Design the cover that closes the top of a robot's cabinet round the column that carries the arm; 150 a year.
- **Datum:** the cabinet's middle and the top of its deck, on which the cover may rest.
- **Column:** 284 mm square with 8 mm corner radii, already bolted on but still without the arm, 406 mm high.
- **Posts:** four, with outer faces at 263 mm to the sides and 301.5 mm front and rear. Each has an M4 thread in its side face, 281.5 mm from the middle and 41.5 mm below the deck's top. The frame is welded and may be 1 mm out.
- **Neighbours:** side covers start at 266 mm and are fitted later. Front and rear panels, with faces at 305 mm, end 72.5 mm below the deck's top.
- **At the rear:** a mains switch with an M25 neck, 150 mm to one side, and an M6 earth screw.

The cover drops over the column, so it can be one piece with a closed opening of 286 mm, 1 mm clear all round. It is laser-cut from 1.5 mm DC01, bent and powder coated.

The top lies on the deck. Front and rear fold down 73 mm and stop 1 mm above the panels. Returns 37 mm deep wrap the posts, so the four screws sit in their side faces, where the side covers hide them. Inside, the returns stand 1 mm off the posts, which takes up a frame that is out; shims fill what is left. The holes are 7 mm for M4 screws, which gives 1.5 mm each way, with a 12 mm washer under each head. A 5.5 mm hole would give 0.75 mm, which is 0.25 mm short where a thread is 1 mm out. Where it is 1 mm out both in height and from front to rear, it lies 1.4 mm off, and the 1.25 mm of a 6.5 mm hole would be short too.

The switch has a 25.3 mm hole in the rear fold, level with the screws. Because this cover carries a mains part, it has an earth hole of its own 55 mm beside the switch. Inside, a spot 15 mm across round this hole is masked from the powder, so that the earth lug sits on bare steel.

The model, in FreeCAD:

```python
"""Robot top cover. z = 0 is its lower edge, 71.5 mm below the deck's top; the rear is at +y."""

import math
import FreeCAD as App
import Part
from FreeCAD import Vector

CLEARANCE = {3: 3.4, 4: 4.5, 5: 5.5, 6: 6.6, 8: 9, 10: 11}
COVER_HOLE = 7  # for M4 screws with 12 mm washers; it takes up a thread that is 1 mm out both ways
CABINET_W, CABINET_D, CABINET_TOP, SIDE_COVER_W, SHEET_T, PLATE_T, PANEL_GAP = 740, 610, 665, 104, 1.5, 12, 1
CASTER_H = 102
FLOOR_TOP = CASTER_H + PLATE_T
PANEL_X = CABINET_W / 2 - SIDE_COVER_W - PANEL_GAP / 2
PANEL_H, PANEL_RETURN, PANEL_SCREW_Z = 238, 37, (50, 188)
SKIRT_Z = FLOOR_TOP + 2 * (PANEL_H + PANEL_GAP)
POST_Y = 281.5
POST_HOLES = [k * (PANEL_H + PANEL_GAP) + z for k in (0, 1) for z in PANEL_SCREW_Z] + [SKIRT_Z - FLOOR_TOP + 30]
RISER_W = 284
RISER_WALL = 4
GLAND_M = 25
SWITCH_AT = (150, 622)
TOP_EARTH_AT = (205, SWITCH_AT[1])


def bent(origin, across, inward, half, leg, t):
    """The section of a sheet bent to a U: origin is the middle of its outer face, and the inside radius is t."""
    def at(u, v):
        return origin + across * u + inward * v

    def line(a, b):
        return Part.makeLine(at(*a), at(*b))

    def bend(side, r):
        u, v, k = half - 2 * t, 2 * t, r * math.sqrt(0.5)
        return Part.Arc(at(side * (u + r), v), at(side * (u + k), v - k), at(side * u, v - r)).toShape()

    flat = half - 2 * t
    edges = [
        line((-half, leg), (-half, 2 * t)),
        bend(-1, 2 * t),
        line((-flat, 0), (flat, 0)),
        bend(1, 2 * t),
        line((half, 2 * t), (half, leg)),
        line((half, leg), (half - t, leg)),
        line((half - t, leg), (half - t, 2 * t)),
        bend(1, t),
        line((flat, t), (-flat, t)),
        bend(-1, t),
        line((-half + t, 2 * t), (-half + t, leg)),
        line((-half + t, leg), (-half, leg)),
    ]
    return Part.Face(Part.Wire(edges))


def panel_section(z0, z1, side):
    """A light panel in plan, with returns that wrap the posts."""
    section = bent(Vector(0, side * CABINET_D / 2, z0), Vector(1, 0, 0), Vector(0, -side, 0), PANEL_X, PANEL_RETURN, SHEET_T)
    return section.extrude(Vector(0, 0, z1 - z0))


def rear_hole(at, d):
    """A hole through the cabinet's rear face."""
    return Part.makeCylinder(d / 2, 3 * SHEET_T, Vector(at[0], CABINET_D / 2 + SHEET_T, at[1] - SKIRT_Z), Vector(0, -1, 0))


def make_top_cover():
    y, high, edge = CABINET_D / 2, CABINET_TOP - SKIRT_Z, 2 * SHEET_T
    skirt = bent(Vector(edge - PANEL_X, 0, high), Vector(0, 1, 0), Vector(0, 0, -1), y, high, SHEET_T)
    cover = skirt.extrude(Vector(2 * (PANEL_X - edge), 0, 0))
    deck_y = y - edge - SHEET_T
    deck = Part.makeBox(2 * PANEL_X, 2 * deck_y, SHEET_T, Vector(-PANEL_X, -deck_y, high - SHEET_T))
    panels = [panel_section(0, high - edge - SHEET_T, side) for side in (-1, 1)]
    cover = cover.multiFuse([deck] + panels).removeSplitter()

    # each panel screw hole goes through the returns on both sides
    screw_z = POST_HOLES[-1] + FLOOR_TOP - SKIRT_Z
    tools = [
        Part.makeCylinder(COVER_HOLE / 2, 2 * PANEL_X + 2, Vector(-PANEL_X - 1, v, screw_z), Vector(1, 0, 0))
        for v in (-POST_Y, POST_Y)
    ]

    opening_w = RISER_W + 2
    opening = Part.makeBox(opening_w, opening_w, 3 * SHEET_T, Vector(-opening_w / 2, -opening_w / 2, high - 2 * SHEET_T))
    upright = [e for e in opening.Edges if e.BoundBox.ZLength > SHEET_T]
    tools.append(opening.makeFillet(2 * RISER_WALL, upright))

    tools.append(rear_hole(SWITCH_AT, GLAND_M + 0.3))
    tools.append(rear_hole(TOP_EARTH_AT, CLEARANCE[6]))
    for tool in tools:
        cover = cover.cut(tool)
    return cover.removeSplitter()


result = make_top_cover()
Part.show(result)
```
